This part closes the base of a table tennis launcher and holds the well where a rotor collects 40 mm balls. 20,000 a year, indoors. Datum: rotor axis; y rearward, z from the base's underside; mm.

- Base below: joint z 53, with a locating lip 2 high that stands 1.25 in from the outside; corners (±87, −122), (±87, 41), (±29, 99). ST2.9 screws from below: (±70, −76) at z 46, (±42, 40) at z 33.
- Gear motor under the well, face z 45.1: M3 at (±9, −9), (±9, 24). Its 15 mm spindle hub, with a 4 x 32 cross dowel, enters from below.
- Rotor: radius 65, foot z 51. Balls orbit at 45.5, leave on a tangent at −25° and bend at radius 60 to exit forward at x 0.
- Guide plate: z 92.4; ST2.9 at (−40, −78), (−25, −90), (74.5, −4).
- Cover: z 98.5; M4 at (±31, −108), (0, 88.5). It brings 50 N down, 134 out.
- Column: M3 at x ±27.4, y −128, z 93.8.
- Circuit board: top z 54; ST2.9 at (−69.3, −106), (−61, −89).

Lid, well, channel and eighteen fixing points have to keep their places to each other, so I make them one ABS moulding. At 20,000 a year the mould pays.

The general wall is 2.4 mm. The well hangs from the upper deck, with its floor at z 47.5, so the motor screws straight to its underside. The channel's sides lean 0.8° for release: it is 43.0 mm wide at the floor and about 43.5 at the ball's middle, so a 40 mm ball runs free without wandering.

A plain hole for the hub would stop the dowel. The floor therefore has a keyhole, 16 mm round with a 34 x 5 mm slot, and motor, spindle and dowel go in as one unit.

The cover is opened by customers, so its M4 threads are inserts, in 5 mm holes. Guide, board and base screws form their own threads in bosses. The two column lugs face sideways and need slides in the mould.

The part in build123d (millimetres):

```python
"""Feeder deck."""

from functools import cache
from math import acos, atan2, cos, degrees, hypot, radians, sin, sqrt, tan
from build123d import *

WALL = 2.4
DRAFT = 0.6
PILOT = 2.4
CLEAR = 3.2
BOSS = 6.2
M3_INSERT, M4_INSERT = (4, 4), (5, 6)  # diameter and length
FEEDER_Y = 204
BASE_HALF, BASE_FRONT, BASE_CORNER, BASE_REAR, BASE_REAR_HALF = 87, -122, 41, 99, 29
BASE_DRAFT, SEAM, LID, LID_EDGE = 2, 53, 67, 4.5
COLLAR_R = 84
NOSE_HALF = 36.5
LEDGE = 92.4
RIM = 98.5
THUMB_SCREWS = [(-31, -108), (31, -108), (0, 88.5)]
BASE_SCREWS = [((-70, -76), 46), ((70, -76), 46), ((-42, 40), 33), ((42, 40), 33)]  # place, height of the joint
LUG_Y, LUG_Z, LUG_IN, LUG_OUT, LUG_HALF = 76, (33.2, 93.8), 22.8, 27.4, 3.8  # the column's hold on the base
MOUTH = 29  # half the opening in the base behind the column
SOCKET_BOARD_Z = 52.4
SOCKET_POSTS = [(-69.3, -106), (-61, -89)]
BOARD = 1.6
ORBIT, CHANNEL_HALF, CHANNEL_BEND, CHANNEL_ANGLE, WELL_FLOOR = 45.5, 22.2, 60, 25, 47.5
SPINDLE_HUB = 15
DOWEL_D = 4
DOWEL_L = 32
FEED_MOTOR_HOLES = [(x, y) for y in (-9, 24) for x in (-9, 9)]  # 370 worm gearbox, M3 at 18 x 33
GUIDE_SCREWS = [(-40, -78), (-25, -90), (74.5, -4)]


def polar(r, angle, centre=(0, 0)):
    return centre[0] + r * cos(radians(angle)), centre[1] + r * sin(radians(angle))


def slope(angle):
    return tan(radians(angle))


def level(z):
    return Plane.XY.offset(z)


def across(x):
    return Plane.YZ.offset(x)


def outline(corners, radius=0):
    """A sketch through corners (u, v), or (u, v, radius) where one has a radius of its own."""
    with BuildSketch() as sketch:
        with BuildLine():
            Polyline([c[:2] for c in corners], close=True)
        make_face()
        for c in corners:
            if r := c[2] if len(c) > 2 else radius:
                fillet(sketch.vertices().sort_by_distance(c[:2])[0], r)
    return sketch.sketch


def mirrored(half):
    return half + [(-c[0], *c[1:]) for c in reversed(half)]


def rectangle(u0, u1, v0, v1, radius=0):
    return outline([(u0, v0), (u1, v0), (u1, v1), (u0, v1)], radius)


def drafted(sketch, plane, height, draft=DRAFT):
    """The sketch, laid on a plane and extruded (backward if height is negative), narrowing as it goes."""
    solid = Solid.extrude(sketch.face(), (0, 0, height))
    if draft:
        solid = solid.draft(solid.faces().sort_by(Axis.Z)[1:-1], Plane.XY, draft if height > 0 else -draft)
    return solid.moved(plane.location)


def raise_from(sketch, plane, height, draft=DRAFT, mode=Mode.ADD):
    add(drafted(sketch, plane, height, draft), mode=mode)


def sink_from(sketch, plane, depth, draft=DRAFT):
    raise_from(sketch, plane, depth, draft, Mode.SUBTRACT)


def cones(spots, d, plane, height, draft):
    way = plane.z_dir * (1 if height > 0 else -1)
    feet = [Plane(plane.from_local_coords(spot), x_dir=plane.x_dir, z_dir=way) for spot in spots]
    return [Solid.make_cone(d / 2, d / 2 - abs(height) * slope(draft), abs(height), f) if draft else Solid.make_cylinder(d / 2, abs(height), f) for f in feet]


def posts(spots, d, plane, height, draft=DRAFT, mode=Mode.ADD):
    """Round bosses, of diameter d where they stand on the plane."""
    add(cones(spots, d, plane, height, draft), mode=mode)


def holes(spots, d, plane, depth, draft=0):
    posts(spots, d, plane, depth, draft, Mode.SUBTRACT)


def pilots(spots, plane, depth, d=PILOT):
    """For screws that form their own thread."""
    holes(spots, d, plane, depth, 0.52)


AXIS = [(0, 0)]


def base_outline(inset=0.0):
    half = [(BASE_HALF, BASE_FRONT, 17), (BASE_HALF, BASE_CORNER, 10), (BASE_REAR_HALF, BASE_REAR, 10)]
    with BuildSketch() as sketch:
        add(outline(mirrored(half)))
        if inset:
            offset(amount=-inset)
    return sketch.sketch


def collar_outline(inset=0.0):
    """The round collar with its blunt nose."""
    touch = degrees(atan2(BASE_FRONT, NOSE_HALF) + acos(COLLAR_R / hypot(NOSE_HALF, BASE_FRONT)))
    x, y = polar(COLLAR_R - inset, touch)
    front = BASE_FRONT + inset
    half = x - (y - front) * slope(-touch)
    with BuildSketch() as sketch:
        with BuildLine():
            Polyline((-x, y), (-half, front), (half, front), (x, y))
            ThreePointArc((x, y), (0, COLLAR_R - inset), (-x, y))
        make_face()
    return sketch.sketch


CHANNEL_BEND_AT = (CHANNEL_BEND, (CHANNEL_BEND * cos(radians(CHANNEL_ANGLE)) - CHANNEL_BEND - ORBIT) / sin(radians(CHANNEL_ANGLE)))


def channel_point(side, along):
    """A point beside the middle of the exit channel, so far along from where it leaves the balls' orbit."""
    return polar(along, -90 - CHANNEL_ANGLE, polar(ORBIT + side, -CHANNEL_ANGLE))


def well_outline(half, front):
    """The well, and the channel that leaves it on a tangent and bends into the column's duct."""
    bend = CHANNEL_BEND_AT
    outer, inner = (polar(CHANNEL_BEND + s * half, 180 - CHANNEL_ANGLE, bend) for s in (-1, 1))
    touch, wedge = channel_point(half, 0), channel_point(-half, sqrt((ORBIT + half) ** 2 - (ORBIT - half) ** 2))
    with BuildSketch() as sketch:
        with BuildLine():
            Polyline((-half, bend[1]), (-half, BASE_FRONT - 8), (half, BASE_FRONT - 8), (half, bend[1]))
            RadiusArc((half, bend[1]), outer, CHANNEL_BEND - half)
            Line(outer, touch)
            ThreePointArc(touch, (0, ORBIT + half), wedge)
            Line(wedge, inner)
            RadiusArc(inner, (-half, bend[1]), -CHANNEL_BEND - half)
        make_face()
        fillet(sketch.vertices().sort_by_distance(wedge)[0], 4 - (half - CHANNEL_HALF))
        add(rectangle(-50, 50, front - 20, front), mode=Mode.SUBTRACT)
    return sketch.sketch


def column_lugs(z, way):
    """Two lugs with M3 inserts, over which the column is pushed; way is the direction in which they narrow."""
    y = LUG_Y - FEEDER_Y
    for s in (-1, 1):
        raise_from(rectangle(*sorted((s * LUG_IN, s * LUG_OUT)), y - LUG_HALF, BASE_FRONT + 2.2), level(z - way * LUG_HALF), way * 2 * LUG_HALF)
        holes([(y, z)], M3_INSERT[0], across(s * (LUG_OUT + 1)), -s * 7)


def deck_opening():
    return drafted(rectangle(-MOUTH, MOUTH, BASE_FRONT - 12, BASE_FRONT + 8), level(SEAM - 1), LEDGE - WALL - SEAM + 1)


@cache
def make_feeder_deck():
    under, floor = LEDGE - WALL, WELL_FLOOR - WALL
    with BuildPart() as room:
        raise_from(base_outline(WALL), level(SEAM), LID - WALL - SEAM, BASE_DRAFT)
        fillet(room.faces().sort_by(Axis.Z)[-1].edges(), LID_EDGE - WALL)
    with BuildPart() as part:
        raise_from(base_outline(), level(SEAM), LID - SEAM, BASE_DRAFT)
        fillet(part.faces().sort_by(Axis.Z)[-1].edges(), LID_EDGE)
        raise_from(collar_outline(), level(SEAM), RIM - SEAM, BASE_DRAFT)
        posts(THUMB_SCREWS[2:], 12.6, level(LID - 1), RIM - LID + 1, 1)
        raise_from(rectangle(-5, 5, COLLAR_R - 3, THUMB_SCREWS[2][1]), level(LID - 1), RIM - LID + 1, 1)
        add(room.part, mode=Mode.SUBTRACT)
        sink_from(base_outline(WALL / 2 - 0.1), level(SEAM), 2.3, BASE_DRAFT)
        sink_from(collar_outline(WALL), level(SEAM), under - SEAM, BASE_DRAFT)
        holes(THUMB_SCREWS[2:], 8.4, level(LID - WALL), under - LID + WALL, 1)
        sink_from(collar_outline(WALL + 1.4), level(RIM), LEDGE - RIM, 1)
        add(deck_opening(), mode=Mode.SUBTRACT)
        raise_from(well_outline(CHANNEL_HALF + WALL - 0.1, BASE_FRONT + 1.6), level(under), floor - under, 0.8)
        sink_from(well_outline(CHANNEL_HALF, BASE_FRONT - 4), level(RIM), WELL_FLOOR - RIM, 0.8)
        posts(THUMB_SCREWS[:2], 9.4, level(LEDGE), RIM - LEDGE)
        holes(THUMB_SCREWS, M4_INSERT[0], level(RIM), -M4_INSERT[1] - 0.7)
        posts(GUIDE_SCREWS, BOSS, level(under), -8)
        pilots(GUIDE_SCREWS, level(LEDGE), -8.6)
        holes(AXIS, SPINDLE_HUB + 1, level(WELL_FLOOR), -WALL)  # a keyhole: the motor goes in from below with its spindle and dowel fitted
        sink_from(rectangle(-DOWEL_L / 2 - 1, DOWEL_L / 2 + 1, -DOWEL_D / 2 - 0.5, DOWEL_D / 2 + 0.5, 1), level(WELL_FLOOR), -WALL)
        holes(FEED_MOTOR_HOLES, CLEAR, level(WELL_FLOOR), -WALL)
        for spot, joint in BASE_SCREWS:
            root = LID - WALL if joint > floor else floor
            posts([spot], BOSS + 0.4, level(root), joint - root)
            pilots([spot], level(joint), root - joint - 0.2)
        posts(SOCKET_POSTS, BOSS, level(LID - WALL), SOCKET_BOARD_Z + BOARD - LID + WALL)
        pilots(SOCKET_POSTS, level(SOCKET_BOARD_Z + BOARD), 10.4)
        column_lugs(LUG_Z[1], 1)
    return part.part


result = make_feeder_deck()
```
